This is the spray tank of a drone; it carries 16 litres, plus room for foam. Datum: centreline, at the battery's bed; y points rearward.

- It hangs by sideways M5 screws at (±118, -120), heights -35 and -65, and (±108, 134), heights -35 and -120.
- A battery tray is screwed down with M4 at (±55, -69) and (±55, 159), height 2.5.
- A pump foot of 76 x 65 mm, with M4 screws on 60 x 45 mm, is centred at (0, -123, -193), on a face sloping 36°.
- The filler lies ahead of y -205 and admits a 70 mm gun. Its cap has a 100 x 6 mm thread.
- The outlet nut has a 41 x 4 mm thread, at the lowest point.
- The legs leave 512 mm between them; the ground is at -338.
- Filled, and with the 5.3 kg battery strapped to its tray, it must bear twice the whole weight. It must also resist pesticides.
- 300 a year.

A closed hollow body at 300 a year suits rotational moulding, whose tool is cheap. HDPE moulds well this way and resists most spray chemicals. The wall is 3 mm, and the hopper's corners are rounded by 24 mm so the powder coats them evenly.

The front is a deep hopper, the rear a shallow tail whose flat top carries the battery. The tail's floor falls 12 mm toward the front, so the last litres run to the sump. The neck stands at the front, 63 mm above the bed, and tips 14° forward to meet the filling gun; its opening is 80 mm. In all the tank holds about 20 litres.

Screws can't hold in thin HDPE, so the wall grows round pockets for closed brass inserts, which leave no leak path. Neck and sump carry coarse moulded threads of 1.5 turns. There are no baffles, so sloshing must be tried in flight.

The model, in CadQuery:

```python
"""Tank."""

import math
import cadquery as cq

TANK_WALL = 3
TANK_ROUND = 24
TAIL_ROUND = 14
TANK_HALF, TAIL_HALF = 118, 108
BELLY, BELLY_ANGLE, BELLY_L = (-42, -222), 36, 166
BELLY_TOP = (BELLY[0] - BELLY_L * math.cos(math.radians(BELLY_ANGLE)), BELLY[1] + BELLY_L * math.sin(math.radians(BELLY_ANGLE)))
BOW = [(28, -287, 12), (28, -281, -28)]
KEEL = [(36, y, z) for y, z in (BELLY_TOP, BELLY, (0, BELLY[1]), (70, -212), (125, -130), (125, -95))]
FLANK = [(TANK_HALF - TANK_ROUND, y, z) for y, z in ((-140, -16), (-136, -75), (-80, -125), (-30, -152), (18, -158), (18, -58))]
TAIL = [(-135, 0), (-40, -154), (326, -142), (282, 0)]
NECK_AT, NECK_TILT, NECK_D, NECK_OPENING, CHIN = (0, -274, 63), 14, 96, 80, (108, 56)
SUMP_Y, SUMP_Z, SUMP_D, SUMP_OPENING = -25, -263, 38, 24
NECK_THREAD, SUMP_THREAD = (100, 6, NECK_D, 1.6, 0.6), (41, 4, SUMP_D, 1, 0.3)
NECK_START = -15.5
SUMP_START = 5.5
RIDGE_FLANK = 15
INSERT_L = 9.5
INSERT_WALL = 1.5
FRONT_HANGER, REAR_HANGER = (TANK_HALF, -120, (-35, -65)), (TAIL_HALF, 134, (-35, -120))  # x, y, heights of the screws
CAP_H = 22
BATTERY = (182, 210, 64)
BATTERY_Y = 45
TRAY_PAD = 2.5
TRAY_SCREWS = [(sx * 55, sy * 114) for sx in (-1, 1) for sy in (-1, 1)]
PUMP_UP = 95
PUMP_SCREWS = [(x, y) for x in (-30, 30) for y in (-35, 10)]


def tan(degrees):
    return math.tan(math.radians(degrees))


def facing(at, way):
    return cq.Location(cq.Plane(origin=at, normal=way))


def half_section(points):
    """The outline of a round piece, as (radius, height) points."""
    return cq.Workplane("XZ").polyline(points).close()


NECK = cq.Location(NECK_AT, (1, 0, 0), NECK_TILT)
PUMP = cq.Location((0, *BELLY), (1, 0, 0), 180 - BELLY_ANGLE) * cq.Location((0, PUMP_UP, TANK_ROUND))
HANGER_HOLES = [facing((s * x, y, z), (s, 0, 0)) for x, y, heights in (FRONT_HANGER, REAR_HANGER) for s in (-1, 1) for z in heights]


def bow_inserts():
    """Spare inserts on the two bow facets of the tank."""
    for s in (-1, 1):
        a, b, c = (cq.Vector(s * x, y, z) for x, y, z in (FLANK[0], FLANK[1], BOW[0]))
        normal = (b - a).cross(c - a).normalized() * -s
        yield facing(a * 0.5 + b * 0.15 + c * 0.35 + normal * TANK_ROUND, normal)


M5_INSERTS = HANGER_HOLES
M4_INSERTS = [
    *[PUMP * cq.Location((x, y, 0)) for x, y in PUMP_SCREWS],
    *[cq.Location((x, BATTERY_Y + y, TRAY_PAD)) for x, y in TRAY_SCREWS],
    *bow_inserts(),
]


def ridge(thread, play, start, half_turns):
    """A coarse thread, `play` larger all round; it rises from the height `start` on the +x side."""
    crest, pitch, root, narrow = thread[0] / 2 + play, thread[1], thread[2] / 2 - 0.4, thread[3] / 2 + play
    wide = narrow + (crest - root) * tan(RIDGE_FLANK)
    helix = cq.Wire.makeHelix(pitch, pitch / 2, crest)
    half_turn = half_section([(root, -wide), (crest, -narrow), (crest, narrow), (root, wide)]).sweep(helix, isFrenet=True)
    return half_turn.newObject(
        [half_turn.val().moved(cq.Location((0, 0, start + n * pitch / 2), (0, 0, 1), 180 * n)) for n in range(half_turns)]
    )


def convex_polyhedron(points):
    """The convex solid that has the points as its corners."""
    points = [cq.Vector(*p) for p in points]
    sides = {}
    for i, a in enumerate(points):
        for j, b in enumerate(points[:i]):
            for c in points[:j]:
                normal = (b - a).cross(c - a).normalized()
                heights = [(p - a).dot(normal) for p in points]
                if max(heights) < 1e-6 or min(heights) > -1e-6:
                    sides[tuple(k for k, h in enumerate(heights) if abs(h) < 1e-6)] = normal
    faces = []
    for side, normal in sides.items():
        corners = [points[k] for k in side]
        centre = sum(corners, cq.Vector()) * (1 / len(corners))
        u = (corners[0] - centre).normalized()
        v = normal.cross(u)
        corners.sort(key=lambda p: math.atan2((p - centre).dot(v), (p - centre).dot(u)))
        faces.append(cq.Face.makeFromWires(cq.Wire.makePolygon(corners, close=True)))
    return cq.Solid.makeSolid(cq.Shell.makeShell(faces))


def tank_form(inset):
    """The tank as a solid, `inset` under its skin."""
    core = convex_polyhedron([(s * x, y, z) for x, y, z in BOW + KEEL + FLANK for s in (1, -1)])
    skin = max(core.shell([], TANK_ROUND - inset).Shells(), key=lambda shell: shell.Area())
    hopper = cq.Workplane(obj=cq.Solid.makeSolid(skin))

    tail = cq.Workplane("YZ", origin=(inset - TAIL_HALF, 0, 0)).polyline(TAIL).close()
    if inset:
        tail = tail.offset2D(-inset, "intersection")
    tail = tail.extrude(2 * (TAIL_HALF - inset)).edges().fillet(TAIL_ROUND - inset)

    neck, chin, sump = NECK_D / 2 - inset, CHIN[0] / 2 - inset, SUMP_D / 2 - inset
    rim = 4 - inset
    filler = (
        cq.Workplane("XZ")
        .moveTo(0, -CHIN[1] - chin)
        .lineTo(0, -inset)
        .lineTo(neck - rim, -inset)
        .tangentArcPoint((neck, -inset - rim), relative=False)
        .lineTo(neck, -CAP_H - inset / 4)
        .lineTo(chin, -CAP_H - 12 - inset / 4)
        .lineTo(chin, -CHIN[1])
        .threePointArc((chin * math.sqrt(0.5), -CHIN[1] - chin * math.sqrt(0.5)), (0, -CHIN[1] - chin))
        .close()
        .revolve(360, (0, 0, 0), (0, 1, 0))
    )
    outlet = (
        half_section([(0, inset), (sump, inset), (sump, 13 + inset / 2), (sump + 20, 33 + inset / 2), (0, 33 + inset / 2)])
        .revolve(360, (0, 0, 0), (0, 1, 0))
        .faces("<Z")
        .edges("%CIRCLE")
        .fillet(rim)
    )
    if not inset:
        filler = filler.union(ridge(NECK_THREAD, 0, NECK_START, 3))
        outlet = outlet.union(ridge(SUMP_THREAD, 0, SUMP_START, 3))

    # ribs that lift the tray over its straps
    ribs = (
        cq.Workplane("XY", origin=(0, 0, -1 - inset))
        .pushPoints([(0, BATTERY_Y + y) for x, y in TRAY_SCREWS if x > 0])
        .rect(BATTERY[0] - inset / 2, 38 - inset / 2)
        .extrude(TRAY_PAD + 1, taper=65)
    )
    form = (
        hopper.union(tail)
        .union(cq.Workplane(obj=filler.val().moved(NECK)))
        .union(outlet.translate((0, SUMP_Y, SUMP_Z)))
        .union(ribs)
    )
    for d, places in ((5, M5_INSERTS), (4, M4_INSERTS)):
        pocket = insert_pocket(d, inset)
        form = form.cut(pocket.newObject([pocket.val().moved(place) for place in places]))
    return form


def insert_pocket(d, wall):
    """The pocket of an insert, or the boss that grows round it."""
    pocket = cq.Workplane("XY", origin=(0, 0, 1)).circle(d / 2 + INSERT_WALL + wall).extrude(-(INSERT_L + wall + 1))
    if wall:
        pocket = pocket.faces("<Z").edges().fillet(wall)
    return pocket


result = (
    tank_form(0)
    .cut(tank_form(TANK_WALL))
    .cut(cq.Workplane(cq.Plane(NECK)).cylinder(4 * TANK_WALL, NECK_OPENING / 2))
    .cut(cq.Workplane("XY", origin=(0, SUMP_Y, SUMP_Z)).cylinder(4 * TANK_WALL, SUMP_OPENING / 2))
)
```
